- This is the foot of a blast wheel's housing. It joins the housing to a pad on the machine, over the port through which the shot is thrown.
- Datum: the wheel's centre; x along its shaft toward the motor, y across.
- Pad: 330 mm in x by 790 mm in y, with M16 threads at x ±135, y ±300. Its port runs from x −92 to 82 and y ±355.
- Housing plates are welded on top. Inner faces: front x −90 (10 mm thick), back x 80 (20 mm thick), ends y ±355.
- Liners and rotor, which nearly fill the 170 mm between front and back, must pass through it on some wheels.
- Load: a 120 kg motor with its weight centred near x 350, and about 210 kg of housing, liners and rotor centred near x 0. Some wheels hang upside down.
- Outside the blast, but dusty.
- 160 a year.

A flat frame does this job, so it is laser-cut from 15 mm S235, drilled and painted. At 320 × 780 mm it stays 5 mm inside the pad all round.

The window is 174 × 700 mm. In x it is 2 mm wider than the housing's room on each side, so neither long edge catches a liner or the rotor on its way through. In y it ends 5 mm inside the housing's ends, so an end liner is moved inward by that much before it is drawn out. The front plate still stands on 8 of its 10 mm.

Four 17.5 mm holes take M16 bolts outside the housing, 35 mm from its front and back faces, where a spanner reaches them. In the worst position the wheel hangs from them. The motor then pulls on the two near bolts with 120 × 9.81 × (350 + 135) / 270 = 2.1 kN, and the rest of the wheel with 210 × 9.81 × 135 / 270 = 1.0 kN. Together that is 3.1 kN, about 1.6 kN each. That is little for M16, and the 15 mm plate stays flat under it.

The model, in FreeCAD:

```python
"""Wheel base. x and y count from the wheel's centre; z = 0 is the underside, which lies on the pad, 250 mm below that centre."""

import FreeCAD as App
import Part
from FreeCAD import Vector

CLEAR = {6: 6.6, 8: 9, 10: 11, 12: 13.5, 16: 17.5, 20: 22}  # ISO 273 clearance holes
CASE_HALF = 100
CASE_FOOT_HALF = 355
CASE_BACK_T = 20
CASE_FRONT_T = 10
CASE_BASE_T = 15
CASE_ROOM = (CASE_FRONT_T - CASE_HALF, CASE_HALF - CASE_BACK_T)
PORT_PLAY = 2
CASE_BOLTS = [(x, y) for x in (-135, 135) for y in (-300, 300)]


def prism(x0, x1, y0, y1, r, height):
    """A block standing on z = 0, its upright edges rounded to r."""
    block = Part.makeBox(x1 - x0, y1 - y0, height, Vector(x0, y0, 0))
    upright = [e for e in block.Edges if abs(e.CenterOfMass.z - height / 2) < 1e-3]
    return block.makeFillet(r, upright)


def holes(centres, d, height):
    return [Part.makeCylinder(d / 2, height, Vector(x, y, 0)) for x, y in centres]


base = prism(-CASE_HALF - 60, CASE_HALF + 60, -CASE_FOOT_HALF - 35, CASE_FOOT_HALF + 35, 10, CASE_BASE_T)
opening = prism(CASE_ROOM[0] - PORT_PLAY, CASE_ROOM[1] + PORT_PLAY, -CASE_FOOT_HALF + 5, CASE_FOOT_HALF - 5, 8, CASE_BASE_T)

result = base.cut([opening] + holes(CASE_BOLTS, CLEAR[16], CASE_BASE_T))
Part.show(result)
```
